Most of a small UAV's equipment rides on one flat tray inside its foam cabin. 100 a year; low mass matters.

Datum: nose face and middle plane; y aft.

- Cabin walls: 2.8 mm foam, inner faces at x ±38 to ±39. The tray is fixed in them, at most 1.5 mm deep, before the halves are closed. It also lines the halves up.
- On top: battery, 108 g, 35 × 72 mm, from y 49 to 121, on a 20 mm wide pad, with a 12 × 1 mm strap round it at y 92.
- A 4 mm upright plate at y 45 to 49 stops the battery and must be located by the tray.
- Circuit board on four 2 mm wood screws at x ±21.5, y 154.5 and 191.5. They pass through two 3 mm plywood rails, 8 × 45 mm, glued on the tray along y under the board.
- Underneath: a camera, 19 × 19 mm, at y 60; a radio, 24 × 16 mm, at y 196.
- A fuse holder in the right wall at y 178 needs support against push and pull.
- Leads and cooling air pass beside the tray. Landings: 10 g.

A flat, stiff part that must hold wood screws and glue well to foam suits 3 mm birch plywood, cut by laser. At 10 g the battery presses with only 11 N.

The tray is 58 mm wide, so about 10 mm stays free on each side for leads and air. Three 12 mm tabs a side, at y 70, 130 and 178, reach about 1 mm into the walls. They fix its height and line up the halves. The rearmost lies under the fuse holder, which is bonded to it.

In front the tray narrows to 40 mm and ends in a 15.8 mm tenon that locates the stop plate. Slots of 3 × 14 mm at x ±19 pass the strap close to the battery's sides.

Windows save mass. Those under the battery leave a 22 mm strip in the middle, just wide enough for its pad above and the camera below. Pilot holes of 1.5 mm take the board's screws.

CAD program (build123d, mm):

```python
"""Equipment tray."""

from build123d import *

SIDES = (1, -1)  # left, right
GLUE_GAP, PLY = 0.2, 3
TRAY_WIDE = 58
TRAY_FROM = 49
TRAY_TO = 205
TAB = 12
TRAY_TABS = ((70, 39.3), (130, 40.5), (178, 40.1))  # y of each tab, and the x of its slot's floor in the wall; the tab ends GLUE_GAP short of it
GUARD = (40, -15, 2)
GUARD_PLY = 4
TENON = 16
BATTERY = (35, 72, 22)
STRAP = (12, 1)
STRAP_Y = 92
BOARD_Y = 169
BOARD_MID = 4
BOARD_HOLES, RAIL = (43, 37), (8, 45)
TRAY_PILOT = 1.5


def outline(*corners):
    """A face through corners (x, y) or (x, y, radius)."""
    with BuildSketch() as sketch:
        Polygon(*[c[:2] for c in corners], align=None)
        for x, y, radius in (c for c in corners if len(c) > 2):
            fillet(sketch.vertices().sort_by_distance((x, y, 0))[0], radius)
    face = sketch.face()
    return face if face.normal_at().Z > 0 else -face


def both_sides(corners):
    return [*corners, *[(-x, *rest) for x, *rest in corners[::-1]]]


BOARD_SCREWS = [(x * BOARD_HOLES[0] / 2, BOARD_MID + y * BOARD_HOLES[1] / 2) for x in SIDES for y in SIDES]


def tabbed(wide, start, end, tabs):
    """Corners of a tray's left side, with its tabs."""
    x, half = wide / 2, TAB / 2
    return [(x, start, 3), *[c for y, out in tabs for c in ((x, y - half), (out - GLUE_GAP, y - half, 0.5), (out - GLUE_GAP, y + half, 0.5), (x, y + half))], (x, end, 5)]


nose = [(TENON / 2 - 0.1, TRAY_FROM - GUARD_PLY), (TENON / 2 - 0.1, TRAY_FROM), (GUARD[0] / 2, TRAY_FROM, 2)]
with BuildPart() as tray:
    with BuildSketch():
        add(outline(*both_sides(nose + tabbed(TRAY_WIDE, TRAY_FROM + 11, TRAY_TO, TRAY_TABS))))
        with Locations((0, BOARD_Y)):
            with Locations((0, 2)):
                RectangleRounded(BOARD_HOLES[0] - RAIL[0] - 1, BOARD_HOLES[1] - 1, 4, mode=Mode.SUBTRACT)
            with Locations(*BOARD_SCREWS):
                Circle(TRAY_PILOT / 2, mode=Mode.SUBTRACT)
        with Locations((0, STRAP_Y)):
            with GridLocations(BATTERY[0] + PLY, 0, 2, 1):
                RectangleRounded(PLY, STRAP[0] + 2, 0.5, mode=Mode.SUBTRACT)
        for y, long in ((TRAY_TABS[0][0] + 1, 20), (TRAY_TABS[1][0] - 5, 44)):
            with Locations((0, y)):
                with GridLocations(35, 0, 2, 1):
                    RectangleRounded(13, long, 4, mode=Mode.SUBTRACT)
    extrude(amount=PLY)

result = tray.part
```
